An outdoor case has a square, hinged lid with a 982 mm laminate deck, on which drones land. Two of these members support the deck along the sides that run away from the hinge. Two others close the square at the corners.

Datums: mid-length, the deck's outer edge, the deck's underside.

- Five M4 screws come down through the deck, 13 mm in from its edge, at 208 mm pitch about the middle.
- A 10 mm gasket strip, its middle 20.5 mm in, presses up against a flat face 4 mm below the deck.
- The tray's rim ends 26 mm in; anything lower must stay inside that.
- Gas spring and stay pivot on M4 screws in an upright face 35 mm in: 199 mm from mid-length and 22.1 down, and 355 mm and 24.1 down. They lie toward the hinge, so the two sides are opposite hands.
- Loads: 160 N from a landing 200 mm off centre, up to 375 N from the spring, 1.35 kN from the stay.
- 100 a year.

The deck wants a flat ledge and the pivots want an upright face, which together make an angle section. I take 35 x 30 x 4 mm in 6063, with the upright leg at the inner edge. It hangs 5 mm inside the tray's rim, and the underside of the ledge is the gasket's sealing face.

Hanging down, the leg also stiffens the span. With 19,500 mm⁴, 160 N at the middle of 982 mm bends it 2.3 mm, and downward, which only squeezes the gasket more.

The ends are sawn at 45°, so the four members meet in mitres, and the sealing face runs on round the corner once they are welded and ground. The deck's screw threads fall just outside the gasket, so they need no sealing of their own.

I drill the pivot holes at both ends, four in place of two. The same piece then serves either side, with one jig and no left and right to mix up. Four millimetres gives an M4 thread between five and six turns, so those screws get thread locker.

The part in FreeCAD (millimetres):

```python
"""Side angle, drawn upside down: z = 0 is the deck's underside and z points down; y = 0 is the upright face with the pivots, and the deck's outer edge is at y = 35."""

import FreeCAD as App
import Part
from FreeCAD import Vector

Y = Vector(0, 1, 0)
UP = Vector(0, 0, 1)
SIDES = (-1, 1)
LID_TOP = 200
TRIM_T = 1.52
TRIM_SCREW_OUT, TRIM_SCREWS = 478, [208 * k for k in range(-2, 3)]
DECK = 982
DECK_RIM_T = 6.35
DECK_TOP = LID_TOP - TRIM_T
DECK_UNDER = DECK_TOP - DECK_RIM_T
ANGLE_W, ANGLE_H, ANGLE_T = 35, 30, 4  # lid frame
ANGLE_IN = DECK / 2 - ANGLE_W
SPRING_HEAD = Vector(-199, 0, 170)
STAY_HEAD = Vector(-355, 0, 168)


def prism(points, way):
    """A closed outline, extruded along way."""
    outline = Part.makePolygon([Vector(*p) for p in points + points[:1]])
    return Part.Face(outline).extrude(way)


SIDE_ANGLE_HOLES = [(s * pin.x, 0, DECK_UNDER - pin.z) for pin in (SPRING_HEAD, STAY_HEAD) for s in SIDES]  # one piece serves both sides
holes = SIDE_ANGLE_HOLES

profile = [(0, 0), (ANGLE_W, 0), (ANGLE_W, ANGLE_T), (ANGLE_T, ANGLE_T), (ANGLE_T, ANGLE_H), (0, ANGLE_H)]
angle = prism([(-DECK / 2, y, z) for y, z in profile], Vector(DECK, 0, 0))
plan = [(-ANGLE_IN, 0, 0), (ANGLE_IN, 0, 0), (ANGLE_IN + ANGLE_W, ANGLE_W, 0), (-ANGLE_IN - ANGLE_W, ANGLE_W, 0)]
angle = angle.common(prism(plan, UP * ANGLE_H))

# M4
drills = [Part.makeCylinder(2, ANGLE_T + 2, Vector(x, TRIM_SCREW_OUT - ANGLE_IN, -1), UP) for x in TRIM_SCREWS]
drills += [Part.makeCylinder(2, ANGLE_T + 2, Vector(*p) - Y, Y) for p in holes]
angle = angle.cut(drills).removeSplitter()

result = angle
Part.show(result)
```
